Above the rotor's axis, each end of a shredder's cutting chamber needs a wall that keeps chips from the bearing's seal. It fills the space between the crossbeam's end, 675 from mid-machine, and the bearing cap, 700 from it, and three M16 screws at 166/226, 164/190 and 105/155 (before/above the axis) pull these together through it. Here the rotor ends in a disc of 280. In front, a screen of inner radius 155 ends 672.5 from mid-machine and runs up to 36° above the axis. The crossbeam's front is upright at 215 before the axis down to 218 above it, then slopes back at 36° from the vertical. The hopper closes 3 above a line from 127/248 down to a valley 115 behind and 115 above, then up at 19.5°. A rear wall adjoins 190 behind, and a separate lower wall meets this one at axis height. Yearly need: 80.

Chips reach the seal only past the rotor's end disc, so the wall closes round that disc. Its bore is 282, which leaves 1 mm all round, and it is cut together with the lower wall so that the two halves make one true circle. The screws have 0.75 of play to each side in the wall's holes and as much in the cap's, which are also 17.5, so the wall could shift by 1.5 and rub on the disc. Strips 0.8 mm thick are therefore laid between disc and bore, in front and behind, until the screws are tight. They hold the wall within 0.2 of centre and can still be drawn out.

In front a shroud 12.5 wide follows the disc from the joint up to the screen's upper end. Its outer radius of 153.5 lies 1.5 inside the screen's inner face, and the screen ends 2.5 short of the wall, so a slit of 2.9 stays between their edges. The inside corner where it meets the sloping front has a radius of 6.5, which a 12 mm cutter can make.

The crossbeam's screws clamp through the plate, so its thickness sets the distance between the caps. It is therefore flame-cut from S355, stress relieved and faced to 25 before the outline is milled. The three screw holes are 17.5.

Every hole and edge goes square through, so the same piece serves at the left and at the right.

CAD program (FreeCAD, mm):

```python
"""Upper liner, as it stands at the right end. x runs outward from its face on the crossbeam, 675 from mid-machine; y runs to the rear and z up from the rotor's axis."""

import math
import FreeCAD as App
import Part
from FreeCAD import Vector


def sin(angle):
    return math.sin(math.radians(angle))


def cos(angle):
    return math.cos(math.radians(angle))


def tan(angle):
    return math.tan(math.radians(angle))


def polar(centre, radius, angle):
    """(y, z) at an angle from straight down, toward the rear."""
    return centre[0] + radius * sin(angle), centre[1] - radius * cos(angle)


def yz(place, y=0, z=0):
    point = place.multVec(Vector(0, y, z))
    return point.y, point.z


HALF = 675  # half the chamber's width
SIDE_X = 700
SIDE_Y = 190
MOUTH, VALLEY, SLOPE = (-127, 248), (115, 115), 19.5  # the hopper parts from the chamber along a V
CLEAR = {4: 4.5, 5: 5.5, 6: 6.6, 8: 9, 10: 11, 12: 13.5, 16: 17.5, 20: 22, 24: 26}


def parting(y, above=0):
    """The point at y that lies so far above the rear slope of the V, measured square to it."""
    return y, VALLEY[1] + (y - VALLEY[0]) * tan(SLOPE) + above / cos(SLOPE)


WALL_T = SIDE_X - HALF
CROSS_HOLES = [(-166, 226), (-164, 190), (-105, 155)]
STRIPPER = App.Placement(Vector(0, -215, 218), App.Rotation(Vector(1, 0, 0), 36))  # the crossbeam's sloping face: z runs up it
STRIPPER_TO = -150
COMB_H = 18
ROTOR_R = 140
SCREEN_R = 155
SCREEN_ARC = 130
SCREEN_END = 4
LINER_BORE, SHROUD_R = 2 * ROTOR_R + 2, SCREEN_R - 1.5  # the liners close right round the rotor's end discs, and fill the screens' ends


def fillet_corner(shape, corner, radius):
    """Round the edge through the wall that lies nearest to a corner (y, z)."""
    middle = Vector(WALL_T / 2, *corner)
    through = [e for e in shape.Edges if e.BoundBox.XLength > WALL_T / 2]
    edge = min(through, key=lambda e: e.CenterOfMass.distanceToPoint(middle))
    return shape.makeFillet(radius, [edge])


def outline(points):
    """A plate through corners (y, z) or (y, z, radius)."""
    corners = [Vector(0, p[0], p[1]) for p in points]
    plate = Part.Face(Part.makePolygon(corners + corners[:1])).extrude(Vector(WALL_T, 0, 0))
    for y, z, radius in (p for p in points if len(p) == 3):
        plate = fillet_corner(plate, (y, z), radius)
    return plate


def liner(corners, holes, shroud_from):
    """A plate whose shroud runs on round the rotor, from an angle to the joint at the front."""
    shroud = outline([(0, 0), polar((0, 0), 2 * SHROUD_R, shroud_from), (-2 * SHROUD_R, 0)])
    shroud = shroud.common(Part.makeCylinder(SHROUD_R, WALL_T, Vector(0, 0, 0), Vector(1, 0, 0)))
    part = outline(corners).fuse(shroud).removeSplitter()
    part = fillet_corner(part, polar((0, 0), SHROUD_R, shroud_from), 6.5)
    part = part.cut(Part.makeCylinder(LINER_BORE / 2, WALL_T, Vector(WALL_T, 0, 0), Vector(-1, 0, 0)))
    for d, centres in holes:
        for y, z in centres:
            part = part.cut(Part.makeCylinder(d / 2, WALL_T, Vector(0, y, z), Vector(1, 0, 0)))
    return part.removeSplitter()


corners = [(0, 0), yz(STRIPPER, 0, STRIPPER_TO - COMB_H), yz(STRIPPER), (yz(STRIPPER)[0], MOUTH[1]), MOUTH, (*VALLEY, 12), parting(SIDE_Y), (SIDE_Y, 0)]

result = liner(corners, [(CLEAR[16], CROSS_HOLES)], SCREEN_END - SCREEN_ARC - 10)
Part.show(result)
```
